- Job: makes the hollow spar of a helicopter's main blade solid where it is bolted to the rotor head.
- Datum: distances from the rotor's centre along the blade.
- Spar: aluminium, starting at 231, with a slot 16.2 mm high and 40.2 mm wide along its whole length. The wall above and below the slot is 2.9 mm.
- Bonded plates add 8 mm above and 8 mm below the spar. The thicker ones end at 500.
- Bolts: upright, 12 mm at 248 and 16 mm at 320, through the middle of the slot.
- Load: the blade pulls outward with 59 kN. Either bolt may have to take it all for a time.
- Outdoor air. The slot is closed after assembly.
- 40 a year, two per aircraft.

Without a filler the bolts would squeeze the slot shut, and only the thin walls and plates would bear on them. A 16 x 40 mm flat bar fits the slot with 0.1 mm a side for adhesive. Extruded bar of that size can be some 0.3 mm off either way, too much for this joint, so the filler is milled from 50 x 20 mm bar to 0.2 mm less than the measured slot, both ways, then sawn and reamed. 6061 matches an aluminium spar in stretch and brings no corrosion pair.

With the filler, the 16 mm bolt bears on 37.8 mm of metal: 59,000 / (16 x 37.8) = 98 MPa. The 12 mm bolt alone would make it 130 MPa. The filler's share is about 25 kN, and the glue has to pass it to the spar. From the bolt to the bar's end at 600 there are 280 mm with a 112 mm perimeter, so the bond sees 0.8 MPa on average, and many times that close to the bolt and at the bar's end. Should the glue let go, the spar's walls and the plates still give the 16 mm bolt 21.8 mm to bear on: 59,000 / (16 x 21.8) = 169 MPa, or 226 MPa on the 12 mm bolt alone.

The bar also ends 100 mm beyond the thicker plates, so the blade's stiffness doesn't drop in one step. The holes are reamed to 12.1 and 16.1 mm.

The part in build123d (millimetres):

```python
"""Root filler. z runs outward along the blade from the rotor's centre; the upright bolts lie along x."""

import math
from collections import namedtuple
from build123d import *

X = Vector(1, 0, 0)
Z = Vector(0, 0, 1)
FILM = 0.1  # film adhesive in a blade
ROTOR_R = 3150
CONE = 3
ROCKER_IN = 38
ROCKER_OUT = 54
HORN_R = ROCKER_IN + ROCKER_OUT
Foil = namedtuple("Foil", "chord thick axis wall spar edge filler")  # the pitch axis and the spar's back, from the nose
MAIN_FOIL = Foil(190, 22, 47.5, 0.5, 70, 14, (16, 40))
Hinge = namedtuple("Hinge", "face socket stud nut thread barrel flats lever horn inboard thrust head outboard wall gap across bolts end filler")
DOUBLER = 5
ROOT_SHIM = 0.5
TIP_CAP = 3
ROOT_PLATE = 3
MAIN = Hinge(108, 30, (36, 27), 46, 76, 90, 83, 16, HORN_R, (45, 68, 22), (45, 73, 20), 12, (25, 42, 17), 19, MAIN_FOIL.thick + 2 * (2 * FILM + ROOT_PLATE + DOUBLER + ROOT_SHIM), 70, ((320, 16), (248, 12)), 345, 600)
TAIL_R = 540
CUT = Mode.SUBTRACT


def cos(degrees):
    return math.cos(math.radians(degrees))


def at(point, way=Z, along=None):
    """A place whose z points along way, and whose x along along."""
    return Location(Plane(point, x_dir=along, z_dir=way))


def pierce(places, d, reach=10):
    with Locations(*places):
        Cylinder(d / 2, 2 * reach, mode=CUT)


def block(x, y, z, radius=0, mode=Mode.ADD):
    """A box between the pairs x, y and z, its upright edges rounded."""
    box = Solid.make_box(x[1] - x[0], y[1] - y[0], z[1] - z[0], Plane((x[0], y[0], z[0])))
    add(box.fillet(radius, box.edges().filter_by(Axis.Z)) if radius else box, mode=mode)


def stack(hinge):
    """Along a blade: the grip's mouth, the thrust bearing, the spindle's head, its pilot and the fork."""
    mouth = hinge.face + 6
    thrust = mouth + hinge.nut
    pilot = thrust + hinge.thrust[2] + hinge.head
    return mouth, thrust, thrust + hinge.thrust[2], pilot, pilot + 1 + hinge.outboard[2] + hinge.wall


def blade_span(hinge):
    return stack(hinge)[4] + 2, round((ROTOR_R / cos(CONE) if hinge is MAIN else TAIL_R) - TIP_CAP)


def bolt_holes(hinge):
    for z, d in hinge.bolts:
        pierce([at((0, 0, z), X)], d + 0.1, hinge.gap)


hinge = MAIN
foil = MAIN_FOIL

thick, wide = foil.filler
with BuildPart() as p:
    block((-thick / 2, thick / 2), (-wide / 2, wide / 2), (blade_span(hinge)[0], hinge.filler))
    bolt_holes(hinge)

result = p.part
```
